Protective band round the tail of a driverless truck, where trolleys and pallets bump it.

- It lies on a 10 mm steel skirt. Seen from above, the skirt's outer face is a crown of radius 1238 mm over 17.5° each side of the middle, then a short straight, a corner of radius 158 mm, and a side drawn in by 3°. The sides run forward to the truck's side walls, which begin 313 mm in front of the skirt's rearmost point; there the skirt's outer faces are 1006 mm apart. The band must end short of these walls.
- Heights are from the floor. The skirt ends at 327 mm; a plastic cover begins at 331 mm. A scanner's slot reaches up to 190 mm and must stay clear.
- At height 270.5 mm, 14° each side of the middle on the crown, two M12 cap screws hold the skirt. Their heads stand 12 mm out and must stay reachable and protected.
- In the middle, at the same height, the skirt has a 42 mm hole that stays open.
- People brush past it. 300 a year.

The screw heads set the thickness. At 12 mm the band is as thick as the heads are high, so they sit level with its face and nothing catches on them.

It is one strip of S235, laser-cut and rolled to the skirt's shape, then welded on. Sheet this thick takes bumps without a separate frame, and its 17 kg sit at the tail, where weight helps a reach truck.

The strip is 128 mm high, from 199 to 327 mm. That leaves 9 mm over the scanner's slot, and its top is level with the skirt's. Three holes of 42 mm match the open one in the middle and give room for a tool at the two screws.

The two long outer edges, the outer upright edges at the strip's two ends and the outer rims of the three holes are broken by 0.3 mm, because hands and legs touch them. With only the long edges broken, the rims and the ends could still cut a hand. The strip is too long and curved to tumble, so this is done by grinding. The inner edges stay sharp for the weld.

CAD program (CadQuery, mm):

```python
"""Skirt band. z = 0 is the floor, y = 0 the rear edge of the truck's side walls; the tail points to -y."""

import math
import cadquery as cq

EDGE_BREAK = 0.3  # on the cut edges that a hand meets
SHELF_Z = 258
SHELF = 25
CROWN_Y, CROWN_ANGLE, SIDE_DRAFT = 925, 17.5, 3
OUTER = (-325, 170, 515)
SKIRT_Z = (88, 327)
SKIRT_BAND_Z = 199
SKIRT_BAND = 12
SKIRT_SCREWS = (-14, 0, 14)
SKIRT_HOLE = 42
Z = cq.Vector(0, 0, 1)


def way(degrees):
    return cq.Vector(math.sin(math.radians(degrees)), -math.cos(math.radians(degrees)), 0)


def crown(angle, rear, z):
    """The place on the tail's crown at that angle from the middle; z points out."""
    out = way(angle)
    return cq.Plane(cq.Vector(0, CROWN_Y, z) + out * (CROWN_Y - rear), xDir=Z, normal=out)


def tail_points(shape, inset, front=-2):
    """The points of the tail's outline from the left end to the right."""
    rear, corner, half = shape
    first, last = way(CROWN_ANGLE), way(90 - SIDE_DRAFT)
    hub = cq.Vector(0, CROWN_Y, 0) + first * (CROWN_Y - rear - corner)
    flat = Z.cross(first) * ((half * last.x - corner - hub.dot(last)) / Z.cross(first).dot(last))
    r = corner - inset
    a = hub + first * r
    b = hub + flat + first * r
    m = hub + flat + (first + last).normalized() * r
    c = hub + flat + last * r
    d = cq.Vector(half, 0, 0) - last * inset + Z.cross(last) * front
    right = [(p.x, p.y) for p in (a, b, m, c, d)]
    left = [(-x, y) for x, y in reversed(right)]
    return left + [(0, rear + inset)] + right


def tail_edges(sketch, points):
    """Side, corner, flat, crown, flat, corner, side, from the sketch's current point."""
    d1, c1, m1, b1, a1, middle, a, b, m, c, d = points
    return (
        sketch.lineTo(*c1)
        .threePointArc(m1, b1)
        .lineTo(*a1)
        .threePointArc(middle, a)
        .lineTo(*b)
        .threePointArc(m, c)
        .lineTo(*d)
    )


outer = tail_points(OUTER, 0)
inner = tail_points(OUTER, SKIRT_BAND)[::-1]

# A strip that is rolled round the tail, between two heights.
sketch = cq.Workplane("XY", origin=(0, 0, SKIRT_BAND_Z)).moveTo(*outer[0])
sketch = tail_edges(sketch, outer).lineTo(*inner[0])
band = tail_edges(sketch, inner).close().extrude(SKIRT_Z[1] - SKIRT_BAND_Z)

# the inner edges are welded
rims = [
    tail_edges(cq.Workplane("XY", origin=(0, 0, z)).moveTo(*outer[0]), outer).wire().val()
    for z in (SKIRT_BAND_Z, SKIRT_Z[1])
]


def on_rim(e):
    middle = cq.Vertex.makeVertex(*e.positionAt(0.5).toTuple())
    return any(middle.distance(rim) < EDGE_BREAK for rim in rims)


uprights = band.edges("<X or >X").vals()  # the outer ones at the strip's ends
band = band.newObject(uprights + band.edges().filter(on_rim).vals()).chamfer(EDGE_BREAK)

# Holes that enter square to each place.
holes = [crown(a, OUTER[0], SHELF_Z + SHELF / 2) for a in SKIRT_SCREWS]
for place in holes:
    band = band.cut(cq.Workplane(place).workplane(offset=2).circle(SKIRT_HOLE / 2).extrude(-22))

# the holes' outer rims
band = band.edges().filter(lambda e: any((e.Center() - p.origin).Length < 1 for p in holes)).chamfer(EDGE_BREAK)

result = band
```
